The base carries a six-axis arm and houses its first drive. Heights are from the floor; x is right and y rearward from the vertical turning axis.
- Floor: four M12 on a 205 mm square; 8 mm pins, 6 mm proud, at (117, 94) and (−117, −94).
- Drive deck: 220 mm disc, underside at 209, top at 221; six M6 on a 206 circle from 0°, 6 mm dowel at 90°.
- Motor under the deck: clear radius 105 between heights 30 and 150, and 95 from there down to 11.
- Bottom cover: 226 mm disc, 3 thick, six M3 on a 212 circle.
- Connector plate: 126 × 168, upright at y = 192, centred at height 110; eight M4 at x ±55, heights ±25 and ±75 from its centre.
- Behind that plate: room for a service loop of cable, which lets the wired plate come out by 150 mm, and an M4 earth screw on bare metal.
- Zero mark: 3 mm notch in the top rim at 45°, in line with the turret's when the first axis is at zero.
- Stop pin: 25 mm shank at y = 130, shoulder at 187, held by an M6 set screw; hit sideways at 231.5 by up to 20 kN.
- Tilting moment 500 N m.
- 300 a year, splashed and dusty.

A hollow column with a box behind it suits a sand casting in A356-T6 at 300 a year. One core forms both rooms, and only seats, joint faces, holes, the zero mark and the box's window are machined.

The foot is 250 mm square and 15 thick. It stands on four corner pads with a 5 mm relief between them, so it can't rock on a crowned plate. The tilting moment adds 500 / (2 × 0.205) = 1.2 kN to each bolt on the pulled side. The column narrows upward for draft, with walls of 6.5 to 7 mm that leave the motor its room. Bosses inside the rim take the deck screws.

The stop pin decides the rear. Its bore is 40 mm deep in a boss 44 mm wide, tied into the column's wall. At 20 kN the pin's couple bears about 230 MPa at the ends of the bore, so the worst crash may bruise it; that needs a test. The set screw enters from inside the box, and a 98 × 140 mm window gives access to it.

The part in CadQuery (millimetres):

```python
"""Base."""

import math
import cadquery as cq

STOCK, DRAFT = 2, 1.05  # machining stock and draft of the sand castings
LEAD = 0.5  # lead-in chamfer
TIGHT = 0.02  # interference of the deck's dowel in its reamed hole
DOWEL = 6
PITCH = {3: 0.5, 4: 0.7, 5: 0.8, 6: 1, 8: 1.25, 12: 1.75}
DRILL_POINT = 140
MARK = 3  # width of the zero marks: a gauge drops into the notch or hole on both sides of a joint when that axis is at zero
FOOT_WIDTH, FOOT_HEIGHT, FOOT_CORNER, RELIEF_WIDTH, RELIEF_HEIGHT, RELIEF_EDGE = 250, 15, 20, 176, 5, 3
FOOT_HOLE, FOOT_HOLE_SQUARE, FOOT_DOWEL, FOOT_DOWEL_AT = 13.5, 205, 8, (117, 94)
COLUMN_TOP_R, COLUMN_FOOT_R = 114.5, 118  # the column has draft
COLUMN_FLARE, BASE_HEIGHT, BASE_WALL = 10, 221, 6.5
BOX_WIDTH, BOX_BACK, BOX_TOP, BOX_WALL, BOX_FLOOR = 132, 192, 205, 8, 13  # connector box, with room for the service loop
WINDOW_WIDTH, WINDOW_LOW, WINDOW_HIGH = 98, 40, 180
PANEL_SCREW_X = 55
PANEL_SCREW_PITCH = 50
PANEL_MIDDLE = (WINDOW_LOW + WINDOW_HIGH) / 2
FLOOR_OPENING, FLOOR_PLATE, FLOOR_THICK, FLOOR_CIRCLE = 200, 226, 3, 212
DECK_DIAMETER = 220
DECK_FACE = 209
DECK_CIRCLE = 206
BOX_EARTH = (-38, BOX_BACK - 24, 112)
STOP_AT = 130
STOP_BOSS = 44
STOP_FOOT = 147
STOP_SEAT = 187
STOP_SHANK = 25
STOP_WELL = 29
STOP_CORE = 18
STOP_SCREW, STOP_SCREW_LEVEL = (6, 10), 167
J1_MARK = 45


def level(z, x=0, y=0):
    return cq.Workplane("XY", origin=(x, y, z))


def upright(y, x=0, z=0):
    """The workplane across y; it extrudes towards -y."""
    return cq.Workplane("XZ", origin=(x, y, z))


def polar(r, angle):
    return r * math.cos(math.radians(angle)), r * math.sin(math.radians(angle))


def bolt_circle(diameter, count, start=0):
    return [polar(diameter / 2, start + 360 * k / count) for k in range(count)]


def oblong(plane, u0, u1, v0, v1, r):
    """A rectangle with rounded corners, drawn on a workplane."""
    return (
        plane.moveTo(u0 + r, v0)
        .lineTo(u1 - r, v0)
        .radiusArc((u1, v0 + r), -r)
        .lineTo(u1, v1 - r)
        .radiusArc((u1 - r, v1), -r)
        .lineTo(u0 + r, v1)
        .radiusArc((u0, v1 - r), -r)
        .lineTo(u0, v0 + r)
        .radiusArc((u0 + r, v0), -r)
        .close()
    )


def spun(profile):
    """Revolves an outline (r, z) about z."""
    return cq.Workplane("XZ").polyline(profile).close().revolve(360, (0, 0, 0), (0, 1, 0))


def copies(tool, points, z):
    solid = tool.val()
    return level(z).pushPoints(points).eachpoint(lambda at: solid.moved(at), True)


def blind(points, mouth, way, d, depth, pilot, deep):
    """Holes with a drilled pilot, from the mouth up (way 1) or down (way -1)."""
    tip = deep + pilot / 2 / math.tan(math.radians(DRILL_POINT / 2))
    outline = [(0, 0), (d / 2, 0), (d / 2, depth), (pilot / 2, depth), (pilot / 2, deep), (0, tip)]
    return copies(spun([(r, way * z) for r, z in outline]), points, mouth)


def tapped(points, mouth, way, size, depth):
    return blind(points, mouth, way, size, depth, size - PITCH[size], depth + 2 * PITCH[size])


def reamed(points, mouth, way, d, depth):
    return blind(points, mouth, way, d, depth, round(d - 0.2, 1), depth + 1)


DECK_SCREWS, DECK_DOWEL = bolt_circle(DECK_CIRCLE, 6), [polar(DECK_CIRCLE / 2, 90)]
FLOOR_SCREWS, FLOOR_SEAT = bolt_circle(FLOOR_CIRCLE, 6), RELIEF_HEIGHT + FLOOR_THICK + 0.5
FOOT_PARTING = RELIEF_HEIGHT + RELIEF_EDGE


def base_blank():
    half = FOOT_WIDTH / 2
    foot = (-half, half, -half, half, FOOT_CORNER)
    pad, deep = RELIEF_WIDTH / 2, RELIEF_HEIGHT + STOCK + 1
    relief = [
        (-pad - deep + RELIEF_HEIGHT, -STOCK - 1),
        (pad + deep - RELIEF_HEIGHT, -STOCK - 1),
        (pad - RELIEF_HEIGHT, RELIEF_HEIGHT),
        (RELIEF_HEIGHT - pad, RELIEF_HEIGHT),
    ]

    def relief_mouth(edge):
        c = edge.Center()
        near, far = sorted((abs(c.x), abs(c.y)))
        return -STOCK + 0.1 < c.z < RELIEF_HEIGHT + 0.1 and near < pad + STOCK < half - 1 < far

    base = (
        oblong(level(0), *foot)
        .extrude(FOOT_PARTING + STOCK, taper=2)
        .mirror("XY")
        .translate((0, 0, FOOT_PARTING))
        .cut(cq.Workplane("YZ").polyline(relief).close().extrude(half + 1, both=True))
        .cut(cq.Workplane("XZ").polyline(relief).close().extrude(half + 1, both=True))
    )
    base = base.edges().filter(relief_mouth).fillet(RELIEF_EDGE - 0.1)
    foot_top = (
        oblong(level(FOOT_PARTING), *foot)
        .extrude(FOOT_HEIGHT - FOOT_PARTING, taper=2)
        .faces(">Z").edges().fillet(2)
    )

    toe, knee = (COLUMN_FOOT_R + COLUMN_FLARE / 2 - 1, FOOT_HEIGHT), (COLUMN_FOOT_R, FOOT_HEIGHT + COLUMN_FLARE)
    column = (
        cq.Workplane("XZ")
        .moveTo(*toe)
        .radiusArc(knee, 1.3 * COLUMN_FLARE)
        .lineTo(COLUMN_TOP_R, BASE_HEIGHT + STOCK)
        .lineTo(0, BASE_HEIGHT + STOCK)
        .lineTo(0, FOOT_HEIGHT)
        .close()
        .revolve(360, (0, 0, 0), (0, 1, 0))
    )

    box = (-BOX_WIDTH / 2 - 3, BOX_WIDTH / 2 + 3, 60, BOX_BACK + 5.5, 6)
    box_top = (
        oblong(level(FOOT_PARTING), *box)
        .extrude(BOX_TOP + STOCK - FOOT_PARTING, taper=DRAFT)
        .faces(">Z").edges().fillet(3)
    )
    box_bottom = (
        oblong(level(0), *box)
        .extrude(FOOT_PARTING - RELIEF_HEIGHT, taper=2)
        .mirror("XY")
        .translate((0, 0, FOOT_PARTING))
    )
    return base.union(foot_top).union(column).union(box_top).union(box_bottom)


def base_room():
    inside, low = COLUMN_TOP_R - BASE_WALL, FOOT_HEIGHT + 5
    half = BOX_WIDTH / 2 - BASE_WALL + 1
    back = BOX_BACK - BOX_WALL
    room = oblong(upright(back), -half, half, low + 4, BOX_TOP - BASE_WALL, 6).extrude(back - 70)
    room = room.union(oblong(upright(back), -half, half, BOX_FLOOR, PANEL_MIDDLE, 6).extrude(back - COLUMN_FOOT_R))
    # The column's wall runs on across the top of the box, and carries the boss of the stop pin.
    room = room.cut(level(STOP_FOOT).circle(COLUMN_TOP_R + 2).extrude(BOX_TOP - STOP_FOOT))
    room = room.cut(
        oblong(level(STOP_FOOT), -STOP_BOSS / 2, STOP_BOSS / 2, STOP_AT - STOP_BOSS, STOP_AT + STOP_BOSS / 2, 12)
        .extrude(BOX_TOP - STOP_FOOT)
    )
    room = room.union(level(STOP_FOOT, 0, STOP_AT).circle(STOP_CORE / 2).extrude(STOP_SEAT - STOP_FOOT))
    room = room.union(spun([
        (0, -STOCK),
        (FLOOR_OPENING / 2, -STOCK),
        (FLOOR_OPENING / 2, low),
        (COLUMN_FOOT_R - BASE_WALL, low + 8),
        (inside - 0.5, BASE_HEIGHT + STOCK),
        (0, BASE_HEIGHT + STOCK),
    ]))
    boss = spun([(0, -26), (4, -26), (8, -18), (8, STOCK), (0, STOCK)])
    room = room.cut(copies(boss, DECK_SCREWS + DECK_DOWEL, DECK_FACE))
    x, y, z = BOX_EARTH
    return room.cut(oblong(upright(y + STOCK), -BOX_WIDTH / 2, x + 6, z - 6, z + 6, 3).extrude(8 + STOCK))


base = base_blank().cut(base_room())
base = base.intersect(
    cq.Workplane("XY").box(2 * BOX_BACK, 2 * BOX_BACK, BASE_HEIGHT, centered=(True, True, False))
)
base = base.cut(
    oblong(upright(BOX_BACK), -WINDOW_WIDTH / 2, WINDOW_WIDTH / 2, WINDOW_LOW, WINDOW_HIGH, 10).extrude(BOX_WALL)
)

# deck
r = DECK_DIAMETER / 2
base = base.cut(spun([
    (0, BASE_HEIGHT),
    (r + LEAD, BASE_HEIGHT),
    (r, BASE_HEIGHT - LEAD),
    (r, DECK_FACE),
    (0, DECK_FACE),
]))
base = base.cut(tapped(DECK_SCREWS, DECK_FACE, -1, 6, 13))
base = base.cut(reamed(DECK_DOWEL, DECK_FACE, -1, DOWEL - TIGHT, 9))

# stop pin
base = base.cut(level(STOP_SEAT, 0, STOP_AT).circle(STOP_WELL / 2).extrude(BOX_TOP + STOCK - STOP_SEAT))
base = base.cut(level(STOP_FOOT, 0, STOP_AT).circle(STOP_SHANK / 2).extrude(STOP_SEAT - STOP_FOOT))

# floor plate
base = base.cut(level(RELIEF_HEIGHT).circle((FLOOR_PLATE + 1) / 2).extrude(FLOOR_SEAT - RELIEF_HEIGHT))
base = base.cut(tapped(FLOOR_SCREWS, FLOOR_SEAT, 1, 3, 8.5))

# foot
base = base.cut(
    level(0).rarray(FOOT_HOLE_SQUARE, FOOT_HOLE_SQUARE, 2, 2).circle(FOOT_HOLE / 2).extrude(FOOT_HEIGHT)
)
base = base.cut(reamed([FOOT_DOWEL_AT, tuple(-v for v in FOOT_DOWEL_AT)], 0, 1, FOOT_DOWEL, 8))

# connector panel and earth
base = base.cut(
    upright(BOX_BACK, 0, PANEL_MIDDLE)
    .rarray(2 * PANEL_SCREW_X, PANEL_SCREW_PITCH, 2, 4)
    .circle(4 / 2)
    .extrude(BOX_WALL)
)
earth_x, earth_y, earth_z = BOX_EARTH
base = base.cut(upright(earth_y + STOCK, earth_x, earth_z).circle(14 / 2).extrude(STOCK))

# A zero mark: a notch that a cutter makes from one radius to another.
base = base.cut(
    level(BASE_HEIGHT - 2, *polar(COLUMN_TOP_R + (MARK - 1) / 2, J1_MARK))
    .slot2D(MARK + 1 + MARK, MARK, J1_MARK)
    .extrude(2 + STOCK)
)

# taps inside the box
base = base.cut(upright(earth_y, earth_x, earth_z).circle(4 / 2).extrude(8))
base = base.cut(
    upright(STOP_AT + STOP_BOSS / 2, 0, STOP_SCREW_LEVEL)
    .circle(STOP_SCREW[0] / 2)
    .extrude((STOP_BOSS - STOP_SHANK) / 2 + 1)
)

result = base
```
